The lever that moves a patient's arm has a telescopic forearm. This rod is its fixed half, reaching forward from the elbow hinge. Distances are from the hinge's axis.

- At the root it is fixed for good in a 14 mm hole in a stainless plate, which lies from 24.5 to 30.5 mm.
- A fixed collar, 28 mm in diameter with a 14.03 mm cross bore, sits at 240 mm. A 4 mm spring pin goes through both.
- A second collar with a 14.5 mm bore slides along the rod, its centre between 70 and 212 mm, and is locked by an M6 knob that presses on the rod.
- The sliding collar carries the forearm cuff, loaded with 50 N.
- The motor lifts this weight too, so keep it light.
- Touched and disinfected daily.
- 200 a year.

The collars set the outside at 14 mm, so the question is solid or hollow. With the cuff run out, 50 N acts 182 mm from the plate, which is 9 N m at the root. A tube with a 2 mm wall has a section modulus of 199 mm³ and sees 46 MPa. It does this with half the metal of a solid bar, so I take the tube.

304 stainless needs no coating. A coating would be scraped off by the sliding collar and the knob. It also welds directly to the stainless plate.

The tube is sawn to 227.5 mm. It starts flush with the plate's near face and ends 12 mm past the fixed collar's centre, so its cut end stays inside the 14 mm radius of the collar. One 4 mm hole is drilled across both walls in a jig, 215.5 mm from the root, for the spring pin. Tube as sold can be 0.1 mm over size, too big for the collar's 14.03 mm bore and the plate's hole, so both ends are linished until they go in.

Left open, the tube's 10 mm bore would take in dirt at both ends, where no cloth reaches. So I close each end with a plastic plug for 14 x 2 tube, under 1 g, with a head 2 mm thick. Both are pressed in after welding. The root's plug goes in before the hinge is put together, because the hinge's 18 mm radius leaves only 6.5 mm in front of the plate; the head then takes 2 mm of that. At the collar the plug reaches no more than 9 mm into the tube, to clear the spring pin, and its head is no wider than the tube, to enter the collar's bore. The collar is round, so the head stands 1.9 mm out of it at two sides. No other part touches it there, so a head with a rounded edge will do.

The model, in CadQuery:

```python
"""Forearm rod. z runs along it from its root at z = 0, which lies 24.5 mm from the hinge's axis; HINGE_X and COLLAR_X count from the lever's shoulder axis."""

import cadquery as cq

ROD_D, ROD_WALL = 14, 2
HINGE_X = 320
LEAF_FOOT = 24.5
COLLAR_D = 28
COLLAR_X = 560

FORE_ROD_FROM, FORE_ROD_TO = HINGE_X + LEAF_FOOT, COLLAR_X + COLLAR_D / 2 - 2

# a bought plug closes each end
rod = (
    cq.Workplane("XY")
    .circle(ROD_D / 2)
    .circle(ROD_D / 2 - ROD_WALL)
    .extrude(FORE_ROD_TO - FORE_ROD_FROM)
)
pin_hole = (
    cq.Workplane("YZ", origin=(0, 0, COLLAR_X - FORE_ROD_FROM))
    .circle(4 / 2)
    .extrude(ROD_D, both=True)
)

result = rod.cut(pin_hole)
```
